Two electrode rolls, together 144 × 35.04 mm and 91 mm high, need a cover that insulates them from a metal can of 146.5 × 38.5 mm inside and hangs them from a plastic insulator above. Measured from the rolls' underside, the electrodes begin at 1.5 mm, the insulator's two rails, 130 mm long and flush with the broad faces, reach down to 94.1 mm, and the lid is at 98.4 mm; a flat spacer lies directly below and takes the rolls in a shock. The cover sits in carbonate electrolyte for ten years while the rolls thicken by about 2.5 mm; it bears less than 13 N at rest, the weight of the whole 1.29 kg cell, and 3,000,000 a year are fitted by machine.

Thickness is scarce, because the rolls need about 2.5 mm to swell. PP film of 0.1 mm takes 0.2 mm across the pair and leaves 38.5 − 35.04 − 0.2 = 3.3 mm. PP resists the electrolyte and can be melted to the rails.

One die-cut sheet runs under the rolls and up both broad faces, so there is no seam under the rolls. Even 13 N on two faces 138 mm wide is only 13/(2 × 138 × 0.1) = 0.5 MPa. The sheet is 98 mm high, which gives 3.8 mm of overlap with the rails for hot-melt spots and stays 0.5 mm below the lid.

On the narrow sides the flaps lap by 12 mm, so they still overlap after the rolls have swelled. Two ears, 30 mm wide and 24.5 mm high, fold up over them from the bottom.

The flaps start 1.15 mm above the wrap's underside, clear of the bottom fold. The small openings this leaves at the corners end below the electrodes' edges.

CAD program (build123d, mm):

```python
"""Roll wrap. Z = 0 is its underside, 0.1 mm below the rolls' underside."""

from collections import namedtuple
from build123d import *

CORNER = 3
FILM = 0.1
LAP, EAR_W, EAR_H, RELIEF = 12, 30, 24.5, 1  # folds on the narrow sides
TURNS, CORE, ROLL_L = 27, 0.4, 144
AL_FOIL, LFP_COAT, CATHODE_W = 0.015, 0.075, 85
CU_FOIL, GRAPHITE_COAT, ANODE_W = 0.01, 0.055, 88
SEPARATOR_T, SEPARATOR_W = 0.012, 91
OVERRUN = 10  # of the anode past each end of the cathode
Strip = namedtuple("Strip", "thick width foil turns short")
SEPARATOR = Strip(SEPARATOR_T, SEPARATOR_W, None, range(TURNS + 3), 0)
ANODE = Strip(CU_FOIL + 2 * GRAPHITE_COAT, ANODE_W, CU_FOIL, range(1, TURNS + 2), 0)
CATHODE = Strip(AL_FOIL + 2 * LFP_COAT, CATHODE_W, AL_FOIL, range(1, TURNS + 1), OVERRUN)
LAYERS = [SEPARATOR, ANODE, SEPARATOR, CATHODE]  # from the inside out
ROLL_T = CORE + 2 * sum(strip.thick * len(strip.turns) for strip in LAYERS)
TAPE_T = 0.05
PACK_T = 2 * (ROLL_T + TAPE_T)
WRAP_H, WRAP_HEEL = 98, 0.15


def channel(plane, span, leg, radius, length):
    """Film folded to a U, with its back on the plane's x axis; span and radius are inside sizes."""
    with BuildPart() as fold:
        with BuildSketch(plane):
            with Locations((0, leg)):
                RectangleRounded(span + 2 * FILM, 2 * leg, radius + FILM)
                RectangleRounded(span, 2 * (leg - FILM), radius, mode=Mode.SUBTRACT)
                Rectangle(2 * span, 2 * leg, align=(Align.CENTER, Align.MIN), mode=Mode.SUBTRACT)
        extrude(amount=length / 2, both=True)
    return fold.part


length = ROLL_L
thick = PACK_T
height = WRAP_H
heel = WRAP_HEEL

flap_foot = heel + RELIEF
with BuildPart() as film:
    add(channel(Plane.YZ, thick, height, heel, length - 2 * CORNER))
    for ply, side in enumerate((-1, 1)):
        face = Plane((0, side * (thick / 2 + FILM), (height + flap_foot) / 2), (-side, 0, 0), (0, 0, 1))
        add(channel(face, length + 2 * ply * FILM, (thick + LAP) / 2 + FILM, CORNER, height - flap_foot))
    add(channel(Plane.XZ, length + 4 * FILM, EAR_H, heel, EAR_W))

result = film.part
```
